Lower half of a toy robot's battery box, 75 × 30 mm.

Datum: middle of the underside; x to the rear, y lengthwise, z up.
- Blocks below: grooves across the box at 15 mm pitch; mouth 3, channel 4, floor 2.75 deep.
- Lid: joins at z 15. Hooks 5.1 wide in both long walls, at y −29.3 and −3.2, catch at z 13.5 and let go at 4 N.
- Battery: 48.5 × 26.5 × 17.5, from y −35.8, underside at z 3.7; body 46.4 long, then poles.
- Charging plug: 6.5 × 12.35, through the front wall at y 4.2, z 11.4.
- Two spring contacts: feet 9.6 × 0.25 at x ±6.35, y 16.2, from z 3.7; up to 4.3 N each.
- Switch board: y 22 to 35.6, top at z 10.5, 2.1 holes at (−10.7, 24.5), (−10.7, 33), (11.2, 28.75). Plugs pull with 14 N at x 11.2.
- Falls from a desk. 15,000 yearly.

The lid lets go at 4 N and a plug pulls with 14, so the tray itself must hold the switch board. Three 1.9 mm pegs pass through it and are staked hot to heads 3.2 across. The one beside the plugs takes the pull: 14 / 2.8 = 5 MPa.

Grooves 2.75 deep don't fit in a 1.5 mm floor. Ridges rise over the five grooves to z 3.7, leave 0.95 above each at the middle and 0.86 at the long walls, as the grooves deepen outward with their draft, and three carry the battery.

A rib at each side stands 0.2 in front of the battery's shoulder, so a fall can't drive it into the contacts. The contacts' feet are held between staggered ribs 2.9 high.

At the hooks the long walls thin to 0.6, which is why I choose PA6: it bends there without cracking, and it stakes well. The charging slot is 7 × 13 and continues in the lid.

Two side cores form the long walls with their grooves, windows and slot.

The part in build123d (millimetres):

```python
"""Battery tray."""

import math
from functools import cache
from build123d import *

GRID = 15
DRAFT = 0.5
SLOPE = math.tan(math.radians(DRAFT))
EDGE_R, EDGE_BREAK = 0.4, 0.2
LEAD_IN = 0.3
GROOVE_D, GROOVE_DEPTH = 4, 2.1      # round channel, and its centre under the face
GROOVE_MOUTH, GROOVE_FLOOR = 3, 2.75  # thin pieces have a flat floor
SEAT = 2.05                 # half length of the groove's parallel middle
SOCKET_L = 7.7
BOARD_T = 1.6
POST_D = 2.6
PEG_D = 1.9
BOX_W = 30
BOX_L = 75
TRAY_H = 15
BOX_WALL = 1.5
BOX_LOW = 18.5
BOX_GROOVES = tuple(k * GRID for k in (-2, -1, 0, 1, 2))
BOX_LATCH_Y = (-29.3, -3.2)
BOX_LATCH_Z = 13.5
BOX_WINDOW = (5.4, 1.2)
BOX_TAB_T = 0.65
NAIL_NOTCH = (-16, 10, 1.4, 0.8)           # in the rear wall, under the seam: y, width, height, depth
CHARGE_PORT = (4.2, 11.4)
CHARGE_SLOT = (7, 13, 1)                   # widened to let the 6.5 x 12.35 overmould of a USB Type-C plug reach the battery
CELL_L = 48.5
CELL_BODY = 46.4
CELL_POLES = 12.7
CELL_Y, CELL_Z = -35.8, 3.7
BOX_BOARD_TOP = BOX_LOW - 0.3 - SOCKET_L
BOX_POSTS, BOX_PEGS = ((7.2, 28.75),), ((-10.7, 24.5), (-10.7, 33), (11.2, 28.75))
STAKE_D, STAKE_H, STUD_H = 3.2, 1, 1.5 * PEG_D
LEAF_T = 0.25
LEAF_R = 1.2
LEAF_L = 7.8
LEAF_LEAN = 6
FOOT_W = 9.6
FOOT_RIB = 2.9
X = Vector(1, 0, 0)
Z = Vector(0, 0, 1)
SIDES = (-1, 1)


def oblong(x0, x1, y0, y1, r=0):
    with BuildSketch() as sk:
        with Locations(((x0 + x1) / 2, (y0 + y1) / 2)):
            RectangleRounded(abs(x1 - x0), abs(y1 - y0), r) if r else Rectangle(abs(x1 - x0), abs(y1 - y0))
    return sk.sketch


def centred(x, y, w, h, r=0):
    return oblong(x - w / 2, x + w / 2, y - h / 2, y + h / 2, r)


def disc(x, y, d):
    with BuildSketch() as sk:
        with Locations((x, y)):
            Circle(d / 2)
    return sk.sketch


def outline(*points):
    with BuildSketch() as sk:
        with BuildLine():
            Polyline(*points, close=True)
        make_face()
    return sk.sketch


def drafted(sketch, start, *ends, angle=DRAFT, on=Plane.XY):
    """The sketch at height start, drawn to each end and narrowing by the angle on the way."""
    with BuildPart() as p:
        for end in ends:
            way = Z if end > start else -Z
            for face in sketch.faces():
                solid = Solid.extrude(Pos(0, 0, start) * face, (0, 0, end - start))
                if angle:
                    solid = solid.draft([f for f in solid.faces() if abs(f.normal_at().Z) < 0.5], Plane((0, 0, start), z_dir=way), angle)
                add(solid)
    return on * p.part


def prism(sketch, start, end, on=Plane.XY):
    return drafted(sketch, start, end, angle=0, on=on)


def turned(*points):
    """A profile of (radius, height) points, revolved about Z."""
    with BuildPart() as p:
        revolve(Plane.XZ * outline(*points), Axis.Z)
    return p.part


def on_face(point, normal, along):
    """Where a groove or tenon sits: its Y points out of the face, its Z along the slide."""
    return Location(Plane(point, normal.cross(along), along))


@cache
def groove(start, end, flat=False, blind=False, past=1, seat=(-SEAT, SEAT)):
    """The undercut groove: parallel over its seat, opening by the draft to a lead-in at each open end."""
    def mouth(t, s, way):
        more = (abs(t - s) - LEAD_IN) * SLOPE
        return [(s, 0), (t - way * LEAD_IN, more), (t, more + LEAD_IN / 2), (t + way * past, more + LEAD_IN / 2)]
    rows = mouth(start, seat[0], -1)[::-1] + ([(end, 0)] if blind else mouth(end, seat[1], 1))
    first, last = rows[0][0], rows[-1][0]
    with BuildPart() as p:
        add(Pos(0, -GROOVE_DEPTH) * turned((0, first), *[(GROOVE_D / 2 + g, t) for t, g in rows], (0, last)))
        lips = [(GROOVE_MOUTH / 2 + g, t) for t, g in rows]
        add(prism(outline(*lips, *[(-x, t) for x, t in lips[::-1]]), -1, GROOVE_DEPTH, Plane.XZ))
        if flat:
            floor = outline(*[(-GROOVE_FLOOR - min(g, 0.1), t) for t, g in rows], (-GRID, last), (-GRID, first))
            add(prism(floor, -GROOVE_D, GROOVE_D, Plane.YZ), mode=Mode.SUBTRACT)
    return p.part


def board_rests(part_floor, top, rests, pegs):
    """Posts under a board; those in pegs reach through it."""
    with BuildPart() as p:
        with Locations(*rests, *pegs):
            add(drafted(disc(0, 0, POST_D + 0.2), part_floor - 0.1, top))
        with Locations(*pegs):
            add(turned((0, top), (PEG_D / 2, top), (PEG_D / 2, top + BOARD_T), (PEG_D / 2 - LEAD_IN, top + BOARD_T + 0.5), (0, top + BOARD_T + 0.5)))
    return p.part


BOX_OUT, BOX_IN = BOX_W / 2, BOX_W / 2 - BOX_WALL
BOX_TAB_X = BOX_OUT - BOX_TAB_T
POLE_Y = CELL_Y + CELL_L
LEAF_Y = POLE_Y + 2 * LEAF_R + LEAF_T + LEAF_L * math.sin(math.radians(LEAF_LEAN))   # the foot stands so that the crest lies on the pole
TRAY_GROOVES = [on_face((0, y, 0), -Z, X) for y in BOX_GROOVES]


def tray_groove(past=1):
    return groove(-BOX_OUT, BOX_OUT, flat=True, past=past, seat=(-3, 3))


def tray_windows(side, past=0.1):
    with BuildPart() as p:
        for y in BOX_LATCH_Y:
            add(prism(centred(y, BOX_LATCH_Z - BOX_WINDOW[1] / 2, *BOX_WINDOW), side * (BOX_TAB_X - 0.1), side * (BOX_OUT + past), Plane.YZ))
    return p.part


def charge_slot(past=0.1):
    with BuildPart() as p:
        with BuildSketch(Plane.YZ.offset(-BOX_OUT - past)):
            with Locations(CHARGE_PORT):
                RectangleRounded(*CHARGE_SLOT)
        extrude(amount=past + BOX_WALL + 0.3)
    return p.part


def nail_notch():
    y, w, h, depth = NAIL_NOTCH
    return prism(oblong(BOX_OUT - depth, BOX_OUT + 0.1, y - w / 2, y + w / 2), TRAY_H - h, TRAY_H)


def peg_end(d, h):
    """What stands of a peg over the switch board."""
    r, top = d / 2, BOX_BOARD_TOP + h
    return turned((0, BOX_BOARD_TOP), (r, BOX_BOARD_TOP), (r, top - LEAD_IN), (r - LEAD_IN, top), (0, top))


def battery_tray(staked):
    """Its three pegs are staked hot over the switch board, so that the tray, not the lid, holds the sockets when a plug is pulled."""
    with BuildPart() as p:
        add(drafted(centred(0, 0, BOX_W, BOX_L, EDGE_R), TRAY_H, 0))
        chamfer(p.edges().group_by(Axis.Z)[0], EDGE_BREAK)
        add(drafted(centred(0, 0, 2 * BOX_IN, BOX_L - 2 * BOX_WALL, 0.5), TRAY_H, BOX_WALL), mode=Mode.SUBTRACT)
        for y in BOX_GROOVES:  # ridges over the grooves carry the battery
            add(drafted(centred(0, y, 2 * BOX_IN + 0.6, 6.4), BOX_WALL - 0.1, CELL_Z))
        with Locations(*TRAY_GROOVES):
            add(tray_groove(), mode=Mode.SUBTRACT)
        for s in SIDES:
            for y in BOX_LATCH_Y:
                add(drafted(oblong(s * (BOX_IN - 1), s * (BOX_TAB_X + 0.05), y - BOX_WINDOW[0] / 2 - 0.1, y + BOX_WINDOW[0] / 2 + 0.1), TRAY_H, BOX_LATCH_Z - 1.8), mode=Mode.SUBTRACT)
            add(tray_windows(s), mode=Mode.SUBTRACT)
            stop = CELL_Y + CELL_BODY + 0.2  # a rib before the battery's shoulder
            add(drafted(oblong(s * (BOX_IN - 1.8), s * (BOX_IN + 0.3), stop, stop + 1.6), BOX_WALL - 0.1, TRAY_H - 3))
            with Locations((s * CELL_POLES / 2, LEAF_Y)):  # the contact's foot stands between staggered ribs
                add(prism(oblong(-1.5, 1.5, LEAF_T - 0.03, 1.6), CELL_Z - 0.1, CELL_Z + FOOT_RIB))
                for t in SIDES:
                    add(prism(oblong(t * (FOOT_W / 2 - 2), t * (FOOT_W / 2 + 1.6), -1.4, 0), CELL_Z - 0.1, CELL_Z + FOOT_RIB))
                    add(prism(oblong(t * FOOT_W / 2, t * (FOOT_W / 2 + 1.6), -1.4, 1.6), CELL_Z - 0.1, CELL_Z + FOOT_RIB))
        add(board_rests(BOX_WALL, BOX_BOARD_TOP - BOARD_T, BOX_POSTS, BOX_PEGS))
        with Locations(*BOX_PEGS):
            add(peg_end(STAKE_D, STAKE_H) if staked else peg_end(PEG_D, STUD_H))
        with Locations(TRAY_GROOVES[-1]):
            add(tray_groove(), mode=Mode.SUBTRACT)
        add(charge_slot(), mode=Mode.SUBTRACT)
        add(nail_notch(), mode=Mode.SUBTRACT)
    return p.part


@cache
def make_battery_tray():
    return battery_tray(staked=True)


result = make_battery_tray()
```
